Two folding stops catch boxes on a conveyor. Their shafts run in bearings on a console between two beams of the machine's base. This part is the console's rear wall. x is from the middle, heights are from the floor.

- Beams: 100 mm square, inner faces at x = ±460, tops at 1,138 mm, corners R10. The tops must stay free for the conveyor's feet.
- Bearing seats rest on the wall from x = 180 to 430 on both sides, undersides at 1,222 mm. Each presses down with up to 4.4 kN at x = 320 when a box hits.
- A floor plate meets the wall between 1,100 and 1,108 mm.
- Two actuator pins with 18 mm heads go in through the wall at x = ±25, height 1,125 mm.
- One sensor lead passes at x = 0, height 1,180 mm, in a grommet for a 20 mm hole.
- 25 a year, for a dusty, damp hall.

The wall is a beam 920 mm long, loaded near its ends. I cut it by laser from 8 mm S235, weld it in and paint it.

It ends against the beams' inner faces, so nothing lies on their tops. There its lower edge drops from 1,100 to 1,065 mm, which gives 63 mm of flat contact to weld below the beam's rounded corner.

The top edge rises to 1,222 mm only under the seats and falls to 1,205 mm between them. Each seat's 4.4 kN acts 140 mm from a beam, so the middle sees 4.4 × 140 = 616 N m. On a section 105 mm deep, weakened by a pin hole, that is about 60 MPa.

The pin holes are 22 mm, 4 mm more than the heads. The lead's hole is 20 mm for its grommet. All are cut with the outline.

The part in build123d (millimetres):

```python
"""Console back."""

from functools import cache
from build123d import *

SIDES = (-1, 1)  # left, right
MEDIUM = 8
THICK = 15
LEG_X = 510
RIGGER_W = 100
RIGGER_Z = 1088
RIGGER_TOP = RIGGER_Z + RIGGER_W / 2
SHAFT_Z = 1183
UCP208, UCP206 = (49.2, 184, 137, 54, 18, 48, 34), (43, 165, 121, 48, 17, 42, 26)
BRIDGE_TOP = SHAFT_Z - UCP208[0]
CLEVIS_HEAD_D = 18
FINGER_Z = 1280
CONSOLE_BOTTOM = 1100
CONSOLE_TOP = 1205
SEAT_T = THICK
SEAT_FROM = 180
SEAT_TO = 430
SEAT_TOP = FINGER_Z - UCP206[0]
FOLD_FROM_X = 25
FOLD_FROM_Z = 1125
GLANDS = {  # cable glands of the machine's junction box: place on its wall, way out and cable diameter
    "encoder": ((-90, -22, 20), (-1, 0, 0), 6),
    "home": ((-90, -22, 46), (-1, 0, 0), 5),
    "left claw": ((-90, 0, 20), (-1, 0, 0), 5),
    "left switch": ((-90, 0, 46), (-1, 0, 0), 6),
    "left swing": ((-90, 22, 20), (-1, 0, 0), 7),
    "lower switch": ((-90, 22, 46), (-1, 0, 0), 6),
    "right claw": ((90, 0, 20), (1, 0, 0), 5),
    "right switch": ((90, 0, 46), (1, 0, 0), 6),
    "right swing": ((90, 22, 20), (1, 0, 0), 7),
    "left stop": ((-40, 45, 46), (0, 1, 0), 7),
    "box sensor": ((0, 45, 46), (0, 1, 0), 5),
    "right stop": ((40, 45, 46), (0, 1, 0), 7),
}
CONSOLE_WAYS = [(GLANDS[g][0][0], BRIDGE_TOP + GLANDS[g][0][2]) for g in ("left stop", "box sensor", "right stop")]
STOP_HOLE_D = 20


def under(thickness):
    """The underside of a flat piece."""
    return Plane.XY.offset(-thickness / 2)


def outline(*corners):
    """A face through corners (x, y) or (x, y, radius)."""
    points = [c[:2] for c in corners]
    area = sum(a[0] * b[1] - a[1] * b[0] for a, b in zip(points, points[1:] + points[:1]))
    with BuildSketch() as sketch:
        Polygon(*(points if area > 0 else points[::-1]), align=None)
        for x, y, radius in (c for c in corners if len(c) == 3):
            fillet(sketch.vertices().sort_by_distance((x, y, 0))[0], radius)
    return sketch.sketch


def symmetric(*right_half):
    """An outline with its mirror image about the y axis."""
    return outline(*right_half, *[(-c[0], *c[1:]) for c in reversed(right_half)])


def console_wall(end, holes):
    """A wall of the console, with a hump for each bearing seat. end: its corners toward the beam, from the beam's top; holes: (x, z, diameter), z from the floor."""
    top, hump = CONSOLE_TOP - RIGGER_TOP, SEAT_TOP - SEAT_T - RIGGER_TOP
    with BuildPart() as part:
        with BuildSketch(under(MEDIUM)):
            add(symmetric(*end, (SEAT_TO, hump), (SEAT_FROM, hump), (SEAT_FROM - 18, top, 8)))
            for x, z, d in holes:
                with Locations((x, z - RIGGER_TOP)):
                    Circle(d / 2, mode=Mode.SUBTRACT)
        extrude(amount=MEDIUM)
    return part.part


@cache
def make_console_back():
    """Lies between the beams and leaves their tops free. Its holes are a cable way and the clevis pins' way in.
    Drawn flat about its mid-plane: y points up, and y = 0 is the beams' tops, 1138 above the floor."""
    bottom, top, wall = CONSOLE_BOTTOM - RIGGER_TOP, CONSOLE_TOP - RIGGER_TOP, LEG_X - RIGGER_W / 2
    return console_wall([(wall - 70, bottom, 10), (wall - 35, bottom - 35, 10), (wall, bottom - 35), (wall, top - 15, 8)],
                        [(*CONSOLE_WAYS[1], STOP_HOLE_D), *[(s * FOLD_FROM_X, FOLD_FROM_Z, CLEVIS_HEAD_D + 4) for s in SIDES]])


result = make_console_back()
```
